A rod inside one link of a lockable arm must pull a bolt that runs square to it through the elbow. This part turns the push into that pull. Datum: where the link's axis crosses the elbow's.

- It slides in a 20.05 mm bore along the elbow's axis, from -12.5 to +12 mm.
- The rod, 12 mm across, comes along the link and stops 5.5 mm short of the datum. Its end is ground at 30° to the link's axis, on a plane that crosses this axis 11 mm short of the datum. It pushes with 12.5 kN.
- The M8 bolt runs along the elbow's axis. Its washer lies at -15.4 mm and must be pushed outward with at least 10 kN.
- Disc springs, 12.2 mm inside, fill the space between bore end and washer.
- It must let go when the rod retreats 1 mm. Greased, friction 0.15.
- 100 a year.

A 20 mm slider with a ramp does this in the bore that is already there. The ramp matches the rod's 30° end. With friction of 0.15 on the ramp and in both bores, the pull is 0.93 times the push: 0.93 x 12.5 = 11.6 kN. The ramp is steeper than the 17° at which such a pair would jam, so it lets go.

Rod and ramp meet on only about 50 mm² with 16.7 kN, some 330 MPa. So I turn the part from 42CrMo4, harden it, and grind the ramp.

The guided body runs from -11.5 to +4.5 mm. A neck 12 mm across goes on through the disc springs to the washer at -15.4 mm and centres them. The bore is 8.2 mm, free on the bolt. The flat ramp against the flat rod end also keeps the slider from turning.

The model, in build123d:

```python
"""Post wedge."""

import math
from types import SimpleNamespace as Sizes
from build123d import *

ELBOW_EYE_Y = (-12.5, 12)
WEDGE_R, WEDGE_Y, WEDGE_NECK, DRAW_M, ELBOW_SPRING_T = 10, (-11.5, 4.5), 12, 8, 2.9
WEDGE_END = ELBOW_EYE_Y[0] - ELBOW_SPRING_T
POST_RAMP = Sizes(angle=30, at=11)
Y = Vector(0, 1, 0)
Z = Vector(0, 0, 1)


def sin(angle):
    return math.sin(math.radians(angle))


def cos(angle):
    return math.cos(math.radians(angle))


def tan(angle):
    return math.tan(math.radians(angle))


def outline(*corners):
    """A face through corners (x, y); a third number rounds that corner, or chamfers it if it is negative."""
    points, edges, marks = [Vector(c[0], c[1]) for c in corners], [], []
    for k, (p, corner) in enumerate(zip(points, corners)):
        a, b = (points[k - 1] - p).normalized(), (points[(k + 1) % len(points)] - p).normalized()
        size, half = corner[2] if len(corner) > 2 else 0, a.get_angle(b) / 2
        back = size / tan(half) if size > 0 else -size
        marks.append((p + a * back, p + b * back))
        if size > 0:
            edges.append(Edge.make_three_point_arc(marks[-1][0], p + (a + b).normalized() * (size / sin(half) - size), marks[-1][1]))
        elif size:
            edges.append(Edge.make_line(*marks[-1]))
    edges += [Edge.make_line(a[1], b[0]) for a, b in zip(marks, marks[1:] + marks[:1]) if (a[1] - b[0]).length > 1e-6]
    face = Face(Wire.combine(edges)[0])
    return face if face.normal_at().Z > 0 else -face


def turned(*corners, at=Location(), mode=Mode.ADD):
    """Revolves a half section (radius, height) about the z of a place."""
    revolve(at * (Plane.XZ * outline(*corners)), Axis(at.position, Plane(at).z_dir), mode=mode)


ramp = POST_RAMP

low, high = WEDGE_Y
with BuildPart() as wedge:
    turned((DRAW_M / 2 + 0.1, WEDGE_END), (WEDGE_NECK / 2, WEDGE_END, -0.3), (WEDGE_NECK / 2, low, 0.6), (WEDGE_R, low, -0.3), (WEDGE_R, high), (DRAW_M / 2 + 0.1, high))
    split(bisect_by=Plane((0, ramp.at, 0), z_dir=Y * sin(ramp.angle) + Z * cos(ramp.angle)), keep=Keep.BOTTOM)

result = wedge.part
```
